The rail is the backbone of a bar clamp: one jaw is fixed at its end and another slides along it. Distances run from the fixed end.

- Fixed jaw: pressed over the first 31 mm. Its slot is 29.92 × 8.99 mm with R2 corners, and a rib 0.7 mm high on each side, 10 mm wide at its crest and, with R3 edges, 13.8 mm at its root.
- Cross pin: 4.09 mm, on the centreline at 15.5 mm; it must pass freely.
- Sliding jaw: slot 30.25 × 9.4 mm, 30 mm long. Its front travels from 50.5 mm, with the spindle backed off, to 554 mm.
- In that jaw, five hard saw teeth, 1.5 mm apart with 11° ramps, bite the inner edge 24 mm behind its front. A 6 mm ball rides the same edge 12 mm further back, under 30 N; off the rail it drops 0.3 mm.
- Stop: a 4 mm rivet at 587 mm, gripping 7 mm, with heads 7 mm wide and 2.4 mm high.
- Bending: 405 N m in work; 621 N m, with 4.6 kN of tension, without permanent set.
- Dry workshop; 10,000 a year.

Bending decides the material. At 621 N m the 30 × 9 mm section reaches about 510 MPa at the tooth roots, so I use C45 toughened to a yield of about 620 MPa, then zinc plated. It is sawn from round-edged bright flat, whose R2 corners suit the slot, and milled. The flat must be drawn to h9 in height: at the usual h11 it can be 0.13 mm under size, which would lose the 0.08 mm press in the fixed jaw.

A channel 1 mm deep runs along each side. It leaves the 7 mm web that the rivet grips, and clears the fixed jaw's ribs by 0.3 mm. The rivet's heads still stand 1.4 mm proud, enough to stop the jaw.

The inner edge has 372 saw-tooth gaps, 0.25 mm deep, from 35 to 591.5 mm, so ball and hard teeth find them over the whole travel. Their steep flanks face the fixed jaw, because the load pushes the sliding jaw away from it.

The fixed end tapers over 1.2 mm to start the press fit. R3 corners at the free end lift the ball on. The pin's hole is 4.4 mm, so it needn't line up exactly with the jaw's.

The model, in CadQuery:

```python
"""Rail."""

from math import cos, radians, sin, tan
import cadquery as cq

RAIL_L, RAIL_H, RAIL_T, RAIL_R, END_R = 600, 30, 9, 2, 3
LEAD_L, LEAD_ANGLE = 1.2, 30  # leads the rail into the fixed jaw
CHANNEL_FLAT, CHANNEL_R, CHANNEL_DEPTH = 10, 3, 1
TEETH, FIRST_GAP, TOOTH_PITCH = 372, 35, 1.5
TOOTH_GAP, TOOTH_RAMP, TOOTH_END = 1.35, 11, 0.6  # saw teeth, whose steep flanks face the fixed jaw
TOOTH_DEPTH = TOOTH_GAP * sin(radians(TOOTH_RAMP)) * cos(radians(TOOTH_RAMP))
RIVET_X = 587
RIVET_HOLE = 4.1
FIXED_L = 31
PIN_X = FIXED_L / 2
PIN_CLEAR = 4.4  # the rail is drilled apart from the jaw, so its hole clears the pin


def rail_outline(thickness=RAIL_T, height=RAIL_H, channel=CHANNEL_DEPTH):
    """The rail's section, or that of a slot for it; thickness along x."""
    section = cq.Sketch().rect(thickness, height).vertices().fillet(RAIL_R).reset()
    if channel:
        groove = cq.Sketch().rect(RAIL_T, CHANNEL_FLAT + 2 * CHANNEL_R).vertices().fillet(CHANNEL_R).reset()
        x = RAIL_T - channel
        section = section.push([(-x, 0), (x, 0)]).face(groove, mode="s").reset()
    return section


def saw_teeth(count):
    """Points along so many gaps below y = 0; the first gap's middle is at the origin."""
    root = TOOTH_GAP / 2 - TOOTH_DEPTH * tan(radians(TOOTH_RAMP))
    return [(k * TOOTH_PITCH + x, y) for k in range(count) for x, y in ((-TOOTH_GAP / 2, 0), (root, -TOOTH_DEPTH), (TOOTH_GAP / 2, 0))]


lead = LEAD_L * tan(radians(LEAD_ANGLE))
rail = cq.Workplane("YZ").placeSketch(rail_outline()).extrude(RAIL_L)

# The edges taper into the fixed jaw; the free end's round corners lift the lock ball on
side = (
    cq.Workplane("XZ")
    .polyline([
        (0, lead - RAIL_H / 2),
        (LEAD_L, -RAIL_H / 2),
        (RAIL_L, -RAIL_H / 2),
        (RAIL_L, RAIL_H / 2),
        (LEAD_L, RAIL_H / 2),
        (0, RAIL_H / 2 - lead),
    ])
    .close()
    .extrude(RAIL_T, both=True)
    .edges("|Y and >X")
    .fillet(END_R)
)
rail = rail.intersect(side)

# The sides taper at both ends
for x in (0, RAIL_L):
    for y in (-RAIL_T / 2, RAIL_T / 2):
        taper = (
            cq.Workplane("XY", origin=(x, y, 0))
            .polyline([(-LEAD_L, 0), (0, -lead), (LEAD_L, 0), (0, lead)])
            .close()
            .extrude(RAIL_H, both=True)
        )
        rail = rail.cut(taper)

for x, d in ((PIN_X, PIN_CLEAR), (RIVET_X, RIVET_HOLE)):
    rail = rail.cut(cq.Workplane("XZ").center(x, 0).circle(d / 2).extrude(RAIL_T, both=True))

# Serrations on the inner edge; the round corners are drawn flat where the teeth run out on them
flat = (
    cq.Workplane("YZ", origin=(FIRST_GAP - TOOTH_PITCH, 0, RAIL_H / 2))
    .polyline([(RAIL_T / 2 - RAIL_R, 0), (RAIL_T / 2, 0), (RAIL_T / 2, -TOOTH_END)])
    .close()
    .extrude((TEETH + 1) * TOOTH_PITCH)
)
rail = rail.cut(flat).cut(flat.mirror("XZ"))
gaps = (
    cq.Workplane("XZ", origin=(FIRST_GAP, 0, RAIL_H / 2))
    .polyline([*saw_teeth(TEETH), (RAIL_L, 1), (-FIRST_GAP, 1)])
    .close()
    .extrude(RAIL_T, both=True)
)
result = rail.cut(gaps)
```
